Two of our belt axes need their stepper motor held square to a 3 mm aluminium wall.

Origin: the motor's front face, on the shaft axis, shaft pointing up z. The motor is 42.3 mm square with a pilot 22 mm across and 2 mm high, and four M3 threads 4.5 mm deep on a 31 mm square. The pulley's hub, 16 mm across, starts at z = 3 mm, and its lower flange is at z = 9 mm. The belt's middle is at z = 15 mm and pulls with 80 N, parallel to the wall. The wall's inner face is 24 mm from the shaft axis. The belt is tensioned by shifting the motor 3 mm along the wall, from outside; the wall can be slotted for that.

Dry indoor use. Annual need: 800.

The plate has to fit between motor face and pulley flange, so it is 8 mm thick and leaves 1 mm. It measures 44 x 44.5 mm, with one edge lying flat on the wall.

The pilot is bored to 22.1 mm right through, which centres the motor and also lets the pulley's hub sit inside the plate. The four M3 screws are counterbored 3.5 mm, leaving 4.5 mm under the heads. An M3 x 8 then enters the motor by 3.5 mm and cannot bottom in its 4.5 mm thread.

Two M4 threads, 16 mm apart and 8 mm deep, enter the edge at half thickness. Their screws come through slots in the wall, so the motor slides and is locked from outside. The belt's 80 N acts 24 mm from the wall, 1.9 N m, or 120 N on a pair 16 mm apart, well under an M4's preload.

I mill it from 6061 flat bar. The edge threads are cut in a jig.

CAD program (FreeCAD, mm):

```python
"""Motor mount."""

import FreeCAD as App
import Part
from FreeCAD import Vector

UP = Vector(0, 0, 1)
DOWN = Vector(0, 0, -1)
FRONT = Vector(0, -1, 0)
PITCH = {2.5: 0.45, 3: 0.5, 4: 0.7, 5: 0.8, 6: 1}  # ISO 261 threads
CLEARANCE = {2.5: 2.9, 3: 3.4, 4: 4.5, 5: 5.5}  # ISO 273 medium holes
COUNTERBORE = {2.5: 5.2, 3: 6.2, 4: 7.6, 5: 9.5}
LEAD_IN = 0.3
AXIS_MOTOR_HOLES = 31
PILOT_D = 22
MOUNT_T = 8
MOUNT_WALL = 24
MOUNT_SCREW = 8


def square(along, across, z):
    return [Vector(x * along / 2, y * across / 2, z) for x in (-1, 1) for y in (-1, 1)]


def bore(part, d, depth, way, spots, mouth=0):
    for spot in spots:
        part = part.cut(Part.makeCylinder(d / 2, depth, spot, way))
        if mouth:
            part = part.cut(Part.makeCone(d / 2 + mouth, d / 2, mouth, spot, way))
    return part


def tapped(part, size, depth, way, spots):
    """A blind thread, with the core hole three pitches deeper."""
    part = bore(part, size, depth, way, spots)
    return bore(part, size - PITCH[size], depth + 3 * PITCH[size], way, spots)


def counterbored(part, size, sink, depth, way, spots):
    part = bore(part, CLEARANCE[size], depth, way, spots)
    return bore(part, COUNTERBORE[size], sink, way, spots)


def make_motor_mount():
    mount = Part.makeBox(44, MOUNT_WALL + 20.5, MOUNT_T, Vector(-22, -20.5, 0))
    upright = [e for e in mount.Edges if abs(e.CenterOfMass.z - MOUNT_T / 2) < 1e-6]
    mount = mount.makeFillet(2, upright)
    mount = bore(mount, PILOT_D + 0.1, MOUNT_T, UP, [Vector(0, 0, 0)], mouth=LEAD_IN)
    mount = counterbored(mount, 3, MOUNT_T - 4.5, MOUNT_T, DOWN, square(AXIS_MOTOR_HOLES, AXIS_MOTOR_HOLES, MOUNT_T))
    mount = tapped(mount, 4, 8, FRONT, [Vector(x, MOUNT_WALL, MOUNT_T / 2) for x in (-MOUNT_SCREW, MOUNT_SCREW)])
    return mount


result = make_motor_mount()
Part.show(result)
```
